Two carbon tubes of 10 mm diameter run under a quadcopter and carry its battery and payload. They hang in four plastic eyes; each eye has a 16 mm bore and is 6 mm thick. What fills the space between tube and eye is yours to design.

It should keep motor vibration from the payload and hold the tube lengthwise. Users push fittings along the tubes with up to 70 N, shared by the four places, and the tubes must not creep. A 5 g landing puts 25 N on each place, across the tube. The tube is pushed through by hand at assembly. On one side the next fitting starts 6 mm from the eye's middle plane. Expect sun, dust and 0 to 40 °C; 16,000 a year.

One rubber ring can centre, damp and grip, so there is no clamp screw. EPDM stands sunlight and ozone, which matters outdoors.

The groove is 16 mm across and 6 mm wide, the size of the eye. Lips of 18 mm diameter on both sides keep the ring in place while the tube is pushed through; they are only 1 mm high, so the ring can be squeezed in by hand. Overall it is 9 mm wide and reaches 4.5 mm from the middle plane, clear of the next fitting.

The bore is 9.8 mm, 0.2 mm under the tube, and touches along almost its full width. I estimate about 40 N of grip from that, against the 70/4 = 18 N needed; a pull test must confirm it. A 0.6 mm chamfer at each end leads the tube in. The wall of 3.1 mm is what damps.

It is pressed in a mould parted through the axis, and stretches off its core pin.

The model, in OpenSCAD:

```openscad
// Rubber ring.

$fn = 96;

WIDE_LEAD_IN = 0.6;
THIN_TUBE_D = 10;
HANGER_T = 6;
HANGER_BORE = 16;
RING_D = 18;
RING_W = 9;
RING_SQUEEZE = 0.2;  // under the body each ring grips its rail with about 40 N

// A ring for a hanger's eye; bore: its inside, from the middle to one end.
module grommet(bore) {
    groove = HANGER_BORE / 2;
    lip = RING_D / 2;
    end = RING_W / 2;
    cheek = HANGER_T / 2;
    half = concat(bore, [[lip - 1, end], [lip, end - 0.9], [lip, cheek], [groove, cheek]]);
    other_half = [for (i = [len(half) - 1 : -1 : 0]) [half[i][0], -half[i][1]]];
    rotate_extrude()
        polygon(concat(half, other_half));
}

grip = (THIN_TUBE_D - RING_SQUEEZE) / 2;

grommet([[grip, RING_W / 2 - WIDE_LEAD_IN], [grip + WIDE_LEAD_IN, RING_W / 2]]);
```
